A toothed belt and two pulleys run on the outer face of a bearing plate at the rear of a moving slide, where fingers could reach them. We need a cover for them, 20 a year. From the screw's axis the plate, with the slide's ledge on top of it, extends 36.5 mm to one side and 86.5 to the other, 27.5 up and 23 down, and it is 12 mm thick. The pulleys stand out up to 18 mm from its outer face. Each side edge of the plate has an M3 thread at the height of the axis, 6 mm behind the outer face. The top of the cover should lie flush with the slide's upper face, 29 mm above the axis. An energy chain, 46 mm wide and under 100 g, rolls out over the slide and onto the cover's top whenever the carriage draws right back. The cover must come off for belt changes, and apart from the chain it sees only touch and wiping.

Flush with a face that lies 1.5 mm above the ledge means a 1.5 mm sheet. I use 5052, which bends at that thickness over an inside radius of 1.5 mm without cracking, and anodise it.

The cover is an open box, 126 by 54 mm and 32 mm deep, folded on four sides from one laser-cut blank. Its depth is 20 mm in front of the plate plus the plate's own 12, so the walls embrace the plate and leave no gap for a finger. The sides stop short of each other at the corners, so nothing needs welding.

Two 3.4 mm holes, one in each side wall, take the M3 screws. With both out, the box pulls straight off.

Behind the face only 0.5 mm is left to the pulley that stands out further. The face must stay flat, and a hard push could make it rub.

The part in FreeCAD (millimetres):

```python
"""Belt cover. Its outer face lies on x = 0 and it opens toward +X; z = 0 is the slide's upper face, and the screw's axis runs at y = 0, z = -29."""

import math

import FreeCAD as App
import Part
from FreeCAD import Vector

SIDES = (-1, 1)
X, Y, Z = Vector(1, 0, 0), Vector(0, 1, 0), Vector(0, 0, 1)
CLEARANCE = {2: 2.4, 2.5: 2.9, 3: 3.4, 4: 4.5, 5: 5.5, 6: 6.6, 8: 9}  # ISO 273 medium
SHEET = 1.5
SHEET_R = 1.5
BASE_X = (-92, 170)
BASE_Y = (-38, 88)
REACH_Z = -29
END_T = 12
BOX_X = -124
BOX_H = 54
END_X = BASE_X[0] - END_T
BOX_SCREW = [(END_X + END_T / 2, REACH_Z)]


def fold(root, out, up, width, height, t, r):
    """A square bend and its leg. root: the middle of the line where the bend leaves the sheet's outer face."""
    along = out.cross(up)
    start = root - along * (width / 2)

    def at(a, b):
        return start + out * a + up * b

    def bend(radius):
        c = radius * math.sqrt(0.5)
        return Part.Arc(at(0, r + t - radius), at(c, r + t - c), at(radius, r + t)).toShape()

    leg = Part.makePolygon([at(r + t, r + t), at(r + t, height), at(r, height), at(r, r + t)])
    root_edge = Part.makeLine(at(0, t), at(0, 0))
    section = Part.Wire([bend(r + t)] + leg.Edges + [bend(r), root_edge])
    return Part.Face(section).extrude(along * width)


edge, depth, mid_y = SHEET + SHEET_R, BASE_X[0] - BOX_X, sum(BASE_Y) / 2
sheet = Part.makeBox(SHEET, BASE_Y[1] - BASE_Y[0] - 2 * edge, BOX_H - 2 * edge, Vector(0, BASE_Y[0] + edge, edge - BOX_H))
folds = []
for s in SIDES:
    folds.append(fold(Vector(0, mid_y + s * (BASE_Y[1] - mid_y - edge), -BOX_H / 2), Y * s, X, BOX_H - 2 * edge - 1, depth, SHEET, SHEET_R))
    folds.append(fold(Vector(0, mid_y, -BOX_H / 2 + s * (BOX_H / 2 - edge)), Z * s, X, BASE_Y[1] - BASE_Y[0] - 2 * edge - 1, depth, SHEET, SHEET_R))
cover = sheet.multiFuse(folds).removeSplitter()
for x, z in BOX_SCREW:
    cover = cover.cut(Part.makeCylinder(CLEARANCE[3] / 2, BASE_Y[1] - BASE_Y[0], Vector(x - BOX_X, BASE_Y[0], z), Y))

result = cover
Part.show(result)
```
